This rotating piece joins a servo motor's plain shaft to a gearbox's sun gear and carries up to 4 N m. From its motor end as datum, the 14 mm shaft reaches in 25.5 mm. A separate clamp collar, 17 mm inside and 11 mm wide, squeezes the first 11 mm. The collar's 3 mm keeper screw points inward at 5.5 mm and ends at 7.4 mm radius. A 25 x 7 mm ball bearing sits from 17 to 24 mm, held by a 1.2 mm circlip; its inner ring is 28.8 mm outside. The sun's 8 mm shank sits from 27.5 to 35.5 mm, with a 2.5 x 12 mm spring pin across it at 31.5 mm. From 27.5 mm on, a carrier with a 14.5 mm bore turns around the piece at a tenth of its speed. The rate is 6,000 a year.

At the motor end the piece has to close on a shaft, and at the other it has to hold a gear true. It is turned in 42CrMo4, with the bearing journal and the sun's seat ground in one holding.

The clamped sleeve is 16.97 mm outside, so its wall is only 1.5 mm. Two crossed slits, 1 mm wide and 15 mm long, divide it into four fingers that the collar can bend. A 3.2 mm hole on one slit takes the keeper screw.

A 28 mm rim stops the bearing's inner ring without touching the seal. Beyond the journal a 13 mm nose clears the carrier's bore by 0.75 mm and leaves 2.5 mm of wall around the shank.

The 7.98 mm seat is 0.02 mm tight. A 3 mm hole in its floor lets air out when the shank is pressed in.

The part in OpenSCAD (millimetres):

```openscad
// Input hub. Origin at the mouth of the motor's bore.

$fn = 96;

BEARING_OUT = [17, 35, 10, 22.4, 30];  // 6003-2RS: bore, outside, width, the seal's inside and outside
BEARING_REAR = [20, 32, 7, 23.8, 28.8];  // 6804-2RS, behind the planets
BEARING_IN = [25, 37, 7, 28.8, 33.8];  // 6805-2RS
CLIP_REAR = [19, 1.2, 4, 2.6, 2, 4, 3.6];  // DIN 471 20 x 1.2
CLIP_IN = [23.9, 1.2, 4.4, 3, 2, 4, 4.2];  // DIN 471 25 x 1.2
END_PLAY = 0.1;
SHIM_T = 0.2;
CROSS_D = 2.5;
// chamfers on plain edges, and where parts go in; room between faces that pass each other
BREAK = 0.3;
LEAD = 0.5;
GAP = 0.5;
// groove at the shoulder of a ground journal
RELIEF_W = 1.3;
RELIEF_DEEP = 0.2;
TIGHT = 0.02;
SNUG = 0.01;
PLAY = 0.03;
EASE = 0.015;
PILOT_H = 3;
SUNK = 0.5;
BEARING_W = BEARING_OUT[2];
RIB_T = 1.5;
SHANK_D = 8;
SHANK_L = 8;
NECK_L = 7.5;
DISC_T = 5;
CHEEK_T = 3.5;
WINDOW_H = 10.5;
REAR_W = BEARING_REAR[2];
REAR_EDGE = 1.5;
BODY_L = 73.5;
SPIGOT_H = 2.5;
LIP_T = 1.5;
RECESS_DEEP = 5;
MOTOR_D = 14 + EASE;
MOTOR_DEEP = 31.2;
ADAPTER_T = 20;
HUB_JOURNAL = BEARING_IN[0] + SNUG;
INPUT_W = BEARING_IN[2];
COLLAR_BORE = 17;
COLLAR_W = 11;
SLEEVE_D = COLLAR_BORE - PLAY;
STEP_D = 19;
RIM_D = 28;
RIM_T = 1.5;
NOSE_D = 13;
SLIT = 1;
SLIT_L = 15;
SUN_SEAT = SHANK_D - TIGHT;
VENT_D = 3;
KEEPER_HOLE = 3.2;
FRONT_Z = BODY_L + PILOT_H - SUNK - BEARING_W;  // front bearing, on the shaft's shoulder
MESH_Z = FRONT_Z - RIB_T - GAP - DISC_T - WINDOW_H / 2;  // middle of the gears
CHEEK_Z = MESH_Z - WINDOW_H / 2 - CHEEK_T;  // the cage's rear face
REAR_Z = CHEEK_Z - GAP - LIP_T - SHIM_T - REAR_W;  // the carrier's rear bearing
SUN_Z = MESH_Z - WINDOW_H / 2 - NECK_L - SHANK_L;
INPUT_Z = ADAPTER_T + SPIGOT_H;  // input bearing
HUB_Z = RECESS_DEEP + GAP;
REAR_STOP = REAR_Z + REAR_W - FRONT_Z;
REAR_GROOVE = REAR_STOP - REAR_W - CLIP_REAR[1] - END_PLAY;
TAIL = REAR_GROOVE - REAR_EDGE;
HUB_RIM = INPUT_Z - HUB_Z;
HUB_FLOOR = MOTOR_DEEP - HUB_Z;
HUB_SHOULDER = FRONT_Z + TAIL - GAP - HUB_Z;
HUB_SEAT = SUN_Z - HUB_Z;
HUB_L = HUB_SEAT + SHANK_L;
EPS = 0.01;

function spot(corner) = [corner[0] / 2, corner[1]];

// The point at a distance from one point towards another.
function towards(from, to, distance) = from + (to - from) / norm(to - from) * distance;

// Corners [diameter, z] or [diameter, z, chamfer] of a turned outline, as points [radius, z].
function chamfered(corners) =
    let (n = len(corners), spots = [for (corner = corners) spot(corner)])
    [for (k = [0 : n - 1])
        each len(corners[k]) > 2
            ? [for (side = [spots[(k + n - 1) % n], spots[(k + 1) % n]])
                  towards(spots[k], side, corners[k][2])]
            : [spots[k]]];

// Corners of a groove in a journal, from z upward.
function grooved(d, floor_d, z, width) =
    [[d, z], [floor_d, z], [floor_d, z + width], [d, z + width]];

// Corners of the relief at a shoulder, from the shoulder on.
function relieved(d, shoulder) =
    let (groove = grooved(d, d - 2 * RELIEF_DEEP, shoulder, RELIEF_W))
    [for (k = [1 : 3]) groove[k]];

// A half section, revolved about z.
module turned(corners) {
    rotate_extrude()
        polygon(chamfered(corners));
}

difference() {
    turned(concat(
        [
            [MOTOR_D, 0, BREAK],
            [SLEEVE_D, 0, BREAK],
            [SLEEVE_D, COLLAR_W],
            [STEP_D, COLLAR_W],
            [STEP_D, HUB_RIM - RIM_T],
            [RIM_D, HUB_RIM - RIM_T, BREAK],
            [RIM_D, HUB_RIM, BREAK]
        ],
        relieved(HUB_JOURNAL, HUB_RIM),
        grooved(HUB_JOURNAL, CLIP_IN[0], HUB_RIM + INPUT_W, CLIP_IN[1] + END_PLAY),
        [
            [HUB_JOURNAL, HUB_SHOULDER, BREAK],
            [NOSE_D, HUB_SHOULDER],
            [NOSE_D, HUB_L, LEAD],
            [SUN_SEAT, HUB_L, BREAK],
            [SUN_SEAT, HUB_SEAT],
            [VENT_D, HUB_SEAT],
            [VENT_D, HUB_FLOOR],
            [MOTOR_D, HUB_FLOOR]
        ]
    ));

    // four fingers
    for (a = [0, 90])
        rotate([0, 0, a])
            translate([-RIM_D / 2, -SLIT / 2, -EPS])
                cube([RIM_D, SLIT, SLIT_L + EPS]);

    translate([0, 0, COLLAR_W / 2])
        rotate([90, 0, 0])
            cylinder(d = KEEPER_HOLE, h = SLEEVE_D);

    translate([0, 0, HUB_SEAT + SHANK_L / 2])
        rotate([90, 0, 0])
            cylinder(d = CROSS_D, h = RIM_D, center = true);
}
```
